We need the body of an electric cylinder with 200 mm stroke, 285 mm long. Heights are from its lower end.

- Below: a housing with a 49.97 mm spigot, 15 mm long. Above: a cap with a 48.97 mm spigot, 3 mm long. Each is held by four M4 screws on a 42 mm square.
- A motor stator, 50 mm outside, is bonded in from 24 to 44 mm.
- A 50 × 2 circlip at 49 to 51 mm takes 7 kN from the lower end stop. The upper end stop sits in the cap and pulls on it with as much.
- A piston's guide band for a 49 mm bore runs from 63 mm upward. Below about 110 mm it must not touch, because the stiff screw guides the piston there.
- Outside, all on one side: a 28 mm square connector block at 24 mm with wires through the wall and four M3 screws on a 19.8 mm square, an M5 breather at 106 mm, and two 4 mm C-slot switches, adjustable lengthwise.

180 a year.

Screw holes and switch slots run along the whole length, which is what an extrusion does well. The 6063 profile is a 57 mm round tube with screw lobes and one flat side. It brings the four M4 cores and both C-slots with it, and the flat seats block and breather.

The bore comes as 47.5 mm and is finished to 49 mm, right through in one set-up with the other seats, so that everything is in line. A 50 mm seat, 44 mm deep from below, takes both spigot and stator. Up to 110 mm the bore is eased to 49.5 mm, then tapers over 5 mm so the band enters gently.

The circlip's groove is 53 mm, which leaves 2 mm of wall, and 1.5 mm beside the screw cores. That ring has at least 345 mm², so the upper stop's 7 kN, which pull through it, give 20 MPa. The lower stop's 7 kN go down into the housing and press only on the groove's lower face, about 250 mm² under the split circlip, with 28 MPa. Both are little for 6063-T6, which yields at about 170 MPa. Hard anodising keeps the sliding band from wearing the bore.

The model, in CadQuery:

```python
"""Barrel."""

import math
import cadquery as cq

LEAD_IN = 0.5
PITCH = {2: 0.4, 2.5: 0.45, 3: 0.5, 4: 0.7, 5: 0.8, 6: 1.0, 8: 1.25, 10: 1.5}  # ISO metric coarse
SQUARE = ((1, 1), (-1, 1), (-1, -1), (1, -1))
FORK_BACK = 45
BODY_SQ = 57
TIE = 21
HOUSING_L = 35
BARREL_L, BARREL_LOBE, BARREL_BLEND = 285, 6.5, 3
TRACK_AT, TRACK_D, TRACK_MOUTH = (26, 15.5), 4.2, 3  # two C-slots for 4 mm cylinder switches
SOCKET_SCREW = 9.9
S_POWER = 104
S_BARREL = FORK_BACK + HOUSING_L
S_STACK = 104
STACK_L = 20
STATOR_D = 50
GUIDE_D, WINDOW_D = 49, 12
FLOAT_D, S_FLOAT, FLOAT_TAPER = 49.5, 190, 5
S_PORT = 186
PORT_THREAD = 5
S_CIRCLIP = 129
CIRCLIP_T = 2
GROOVE_D = 53
GROOVE_W = 2.15


def corners(x, y=None):
    return [(a * x, b * (x if y is None else y)) for a, b in SQUARE]


TIE_THREAD_DEPTH = 13
TRACKS = {side: (TRACK_AT[0], side * TRACK_AT[1]) for side in (-1, 1)}


def barrel_profile():
    """Round tube with four screw lobes, and one flat side for plug and switches."""
    r = BODY_SQ / 2
    y = math.sqrt(r**2 - TIE**2)
    tube = cq.Workplane("XY").moveTo(TIE, y).threePointArc((-r, 0), (TIE, -y)).close().extrude(BARREL_L)
    lobes = cq.Workplane("XY").pushPoints([(-TIE, TIE), (-TIE, -TIE)]).circle(BARREL_LOBE).extrude(BARREL_L)
    flat_side = (
        cq.Workplane("XY")
        .center(TIE, 0)
        .rect(BODY_SQ - 2 * TIE, 2 * (TIE + BARREL_LOBE))
        .extrude(BARREL_L)
        .edges("|Z")
        .fillet(BARREL_LOBE)
    )
    return (
        tube.union(lobes)
        .union(flat_side)
        .edges("|Z")
        .filter(lambda e: abs(math.hypot(e.Center().x, e.Center().y) - r) < 0.01 and abs(e.Center().y) > 1)
        .fillet(BARREL_BLEND)
        .copyWorkplane(cq.Workplane("XY"))
        .pushPoints(corners(TIE))
        .circle((4 - PITCH[4]) / 2)
        .cutBlind(BARREL_L)
        .copyWorkplane(cq.Workplane("XY"))
        .pushPoints(list(TRACKS.values()))
        .circle(TRACK_D / 2)
        .cutBlind(BARREL_L)
        .copyWorkplane(cq.Workplane("XY"))
        .pushPoints([(x + TRACK_D / 2, y) for x, y in TRACKS.values()])
        .rect(TRACK_D, TRACK_MOUTH)
        .cutBlind(BARREL_L)
    )


BLOCK_Z, PORT_Z = (s - S_BARREL for s in (S_POWER, S_PORT))  # on the barrel's flat side
STATOR_SEAT_L, FLOAT_L, GROOVE_END = (s - S_BARREL for s in (S_STACK + STACK_L, S_FLOAT, S_CIRCLIP + CIRCLIP_T))


def make_barrel():
    bore = (
        cq.Workplane("XZ")
        .polyline(
            [
                (0, 0),
                (STATOR_D / 2 + LEAD_IN, 0),
                (STATOR_D / 2, LEAD_IN),
                (STATOR_D / 2, STATOR_SEAT_L),
                (FLOAT_D / 2, STATOR_SEAT_L),
                (FLOAT_D / 2, GROOVE_END - GROOVE_W),
                (GROOVE_D / 2, GROOVE_END - GROOVE_W),
                (GROOVE_D / 2, GROOVE_END),
                (FLOAT_D / 2, GROOVE_END),
                (FLOAT_D / 2, FLOAT_L),
                (GUIDE_D / 2, FLOAT_L + FLOAT_TAPER),
                (GUIDE_D / 2, BARREL_L - LEAD_IN),
                (GUIDE_D / 2 + LEAD_IN, BARREL_L),
                (0, BARREL_L),
            ]
        )
        .close()
        .revolve(360, (0, 0, 0), (0, 1, 0))
    )
    flat = cq.Workplane("YZ", origin=(BODY_SQ / 2, 0, 0))
    return (
        barrel_profile()
        .cut(bore)
        .copyWorkplane(cq.Workplane("XY"))
        .pushPoints(corners(TIE))
        .circle(4 / 2)
        .cutBlind(TIE_THREAD_DEPTH)  # M4
        .copyWorkplane(cq.Workplane("XY", origin=(0, 0, BARREL_L)))
        .pushPoints(corners(TIE))
        .circle(4 / 2)
        .cutBlind(-TIE_THREAD_DEPTH)  # M4
        .copyWorkplane(flat)
        .pushPoints([(0, BLOCK_Z)])
        .circle(WINDOW_D / 2)
        .cutBlind(-BODY_SQ / 4)
        .copyWorkplane(flat)
        .pushPoints([(y, BLOCK_Z + z) for y, z in corners(SOCKET_SCREW)])
        .circle(3 / 2)
        .cutBlind(-BODY_SQ / 4)  # M3
        .copyWorkplane(flat)
        .pushPoints([(0, PORT_Z)])
        .circle(PORT_THREAD / 2)
        .cutBlind(-BODY_SQ / 4)
    )


result = make_barrel()
```
